- Connects one end of a resistance winding to a power lead.
- Grips a ceramic tube of 60 mm, which varies by 1%. Free length on the tube: 18 mm between the last turn and the tube's end.
- A 0.9 mm nickel-chromium wire is spot-welded to its outside and needs 8 mm of length.
- Cement will cover the tube's end to 68 mm diameter.
- The lead has an M5 ring lug, which should sit in the cooler air below the tube. Earthed sheet lies 67.3 mm below the axis; keep at least 8 mm from it.
- 5 A continuous; 45 N on the lug in any direction.
- About 260 °C where it touches the tube.
- 4,000 a year.

Stainless 304 welds to the wire and keeps its surface at 260 °C. The band starts as a laser-cut strip, 12 × 1.5 mm; the ears are bent and the ring is rolled. Its 12 mm width leaves room beside the last turn and holds the 8 mm weld.

A ceramic tube can't be made to an exact diameter, so the band is closed on it. The knees between ring and ears have a 4 mm inside radius. Pinching them together draws the ring tight over the 1% scatter, and a spot weld through both ears holds it.

One ear stops at 43 mm from the axis. The other runs on to 56 mm with a 5.5 mm hole at 50, clear of the cement and 11.3 mm above the earthed sheet.

A sideways 45 N gives 45 × 16 / 9 = 80 MPa at the cement, even if the two ears bend as separate leaves.

The model, in OpenSCAD:

```openscad
// Terminal band. The tube's axis is z, and -x is down.

$fn = 192;

CLEAR_5 = 5.5;  // clearance hole for M5
CORE_D = 60;
BAND_W = 12;
BAND_T = 1.5;
BAND_BEND_R = 4;  // wide knees: pinching them in at the weld draws the band tight, and takes up 1% of the core's girth
EAR_GAP = 0.1;  // the ears are spot-welded face to face, and drawn just apart
// the long ear stands the lug off in the incoming air
SHORT_EAR_R = 43;
EAR_HOLE_R = 50;
EAR_TIP_R = 56;
eps = 0.01;

// A ring with its ears toward -x, so far out from the band's inner face.
module band_outline(depth, tip_r = EAR_TIP_R) {
    knee_r = BAND_BEND_R + BAND_T - depth;
    ear_w = EAR_GAP + 2 * depth;
    offset(r = -knee_r) offset(delta = knee_r) union() {
        circle(r = CORE_D / 2 + depth);
        translate([-tip_r, -ear_w / 2]) square([tip_r, ear_w]);
    }
}

module band() {
    difference() {
        linear_extrude(height = BAND_W, center = true)
            difference() {
                band_outline(BAND_T);
                band_outline(0, EAR_TIP_R + eps);
                translate([-SHORT_EAR_R - EAR_TIP_R, -2 * BAND_T])
                    square([EAR_TIP_R, 2 * BAND_T]);
            }
        translate([-EAR_HOLE_R, 0, 0])
            rotate([90, 0, 0])
                cylinder(h = 4 * BAND_T, d = CLEAR_5, center = true);
    }
}

band();
```
